At each fork tip of a pallet truck, a push rod swings a lever that presses the load wheels down. This part joins rod and lever.

- The rod's head is 84 mm wide and turns on the pin in two dry bushes, each 25 mm long, one at either end of the head.
- The lever has two 20 mm plates with inner faces 43 mm from the middle. The joint must not work loose in them.
- A 25 mm shaft lies parallel, 30.5 mm from this pin's axis. The rod's head, with its bushes, has to pass between them.
- The fork's inner walls are 67 mm from the middle on each side. The one nearer the other fork ends about level with the pin's axis, and over it runs a steel conduit, 14 mm across with a 1 mm wall, for a safety scanner's lead. It reaches to 65 mm from the middle, level with the top of the pin.
- The rod pushes with 35 kN at each pick-up and drops to about 4 kN when the load is set down, 400,000 times.
- Every truck has two, so 40 a year.

Bending sets the material, because the shaft close by keeps the pin thin. At 22 mm, the pin still leaves room for bush and rod head. Each bush presses with 17.5 kN, 23.5 mm inside the middle of its lever plate: 0.41 kNm. On a 22 mm round bar that is about 390 MPa, repeated at every lift.

42CrMo4, quenched and tempered through to about 1,250 MPa, carries that with a margin for fatigue, which remains to be tested. The pin is plain, without shoulder, groove or cross hole, so no notch adds to the stress. It is turned and then ground to 21.97 mm.

It is 126 mm long, flush with the lever's outer faces, and retaining compound holds it in both plates. Should the bond fail, the fork's wall, 4 mm beyond one end, stops it on that side. On the other side it meets the conduit after 2 mm, and could rub through to the scanner's lead. So the compound must not be the only hold: before it sets, the rim of each plate's hole is punched over the pin's lead-in at three points. A 1 mm lead-in at each end helps it through the bushes.

CAD program (build123d, mm):

```python
"""Lever rod pin."""

from build123d import *

CRANK_T = 20
LEVER_X = 43
LEVER_JOURNAL = 22
SLIP = 0.03


def outline(points, radius=0, mode=Mode.ADD):
    """A polygon in the open sketch, with rounded corners."""
    with BuildSketch() as shape:
        Polygon(*[tuple(p)[:2] for p in points], align=None)
        if radius:
            fillet(shape.vertices(), radius)
    face = shape.face()
    add(face if face.normal_at().Z > 0 else -face, mode=mode)


def turned(*profile, at=Location(), mode=Mode.ADD):
    """A body of revolution about Z from (diameter, z) corners."""
    plane = Plane(at * Plane.XZ.location)
    with BuildSketch(plane) as section:
        outline([(d / 2, z) for d, z in profile])
    revolve(section.sketch, Axis(at), mode=mode)


def pin_profile(d, length):
    """A plain pin with a lead-in at each end."""
    return [(d - 2, -length / 2), (d, 1 - length / 2), (d, length / 2 - 1), (d - 2, length / 2)]


LEVER_ROD_PIN = pin_profile(LEVER_JOURNAL - SLIP, 2 * (LEVER_X + CRANK_T))
profile = LEVER_ROD_PIN
bore = 0

with BuildPart() as piece:
    turned((bore, profile[0][1]), *profile, (bore, profile[-1][1]))

result = piece.part
```
